The half-round top of an outdoor car charger's column closes the gap between its flat front and rear faces and sheds the rain. Its centre lies 1,380 mm above the ground, where it meets side walls of 1.5 mm sheet on a column 240 mm wide and 120 deep, with outer edges rounded to 6 mm; above that level the front and rear faces are half discs of 114 mm radius about the same centre, flush with the column's outside. The heaviest push on the post, 500 N, comes at 1,100 mm and so below this part, which must keep out splashed water to IP54 and show no seams, at 2,000 a year.

Both long edges of this strip are rounded while the strip itself runs round a half circle, so the sheet curves two ways at once. Its rims end at a radius of 114 mm and its crown at 120, so the rims are 6 / 120 = 5% shorter. A press brake can't gather that metal in. I draw the piece over a half-round punch and then trim the rim; 2,000 a year can carry the tool. DC01 suits it, being a soft steel made for drawing.

The sheet is 1.5 mm, like the walls that it meets, so the edges butt evenly. The turned-in rims stop just where the 6 mm rounding runs out into the flat. The weld to each half disc therefore runs along the edge of a flat face, where it can be ground flush. Powder coating follows the welding, since bare DC01 would rust.

The part in FreeCAD (millimetres):

```python
"""Arch. The half-round top with both edges turned in; its axis is y."""

import math

import FreeCAD as App
import Part
from FreeCAD import Vector

T = 1.5  # sheet of the enclosure
WIDTH = 240
EDGE_R = 6
DEPTH = 120
FLAT_R = WIDTH / 2 - EDGE_R


def outline(r):
    """Side of the profile with its two rounded corners of radius r."""
    y = DEPTH / 2 - EDGE_R
    m = r * math.sqrt(0.5)
    return [
        Part.Arc(
            Vector(FLAT_R, -y - r, 0),
            Vector(FLAT_R + m, -y - m, 0),
            Vector(FLAT_R + r, -y, 0),
        ).toShape(),
        Part.makeLine(Vector(FLAT_R + r, -y, 0), Vector(FLAT_R + r, y, 0)),
        Part.Arc(
            Vector(FLAT_R + r, y, 0),
            Vector(FLAT_R + m, y + m, 0),
            Vector(FLAT_R, y + r, 0),
        ).toShape(),
    ]


y = DEPTH / 2
edges = outline(EDGE_R)
edges.append(Part.makeLine(Vector(FLAT_R, y, 0), Vector(FLAT_R, y - T, 0)))
edges.extend(reversed(outline(EDGE_R - T)))
edges.append(Part.makeLine(Vector(FLAT_R, T - y, 0), Vector(FLAT_R, -y, 0)))
profile = Part.Face(Part.Wire(edges))
arch = profile.revolve(Vector(0, 0, 0), Vector(0, -1, 0), 180)

result = arch
Part.show(result)
```
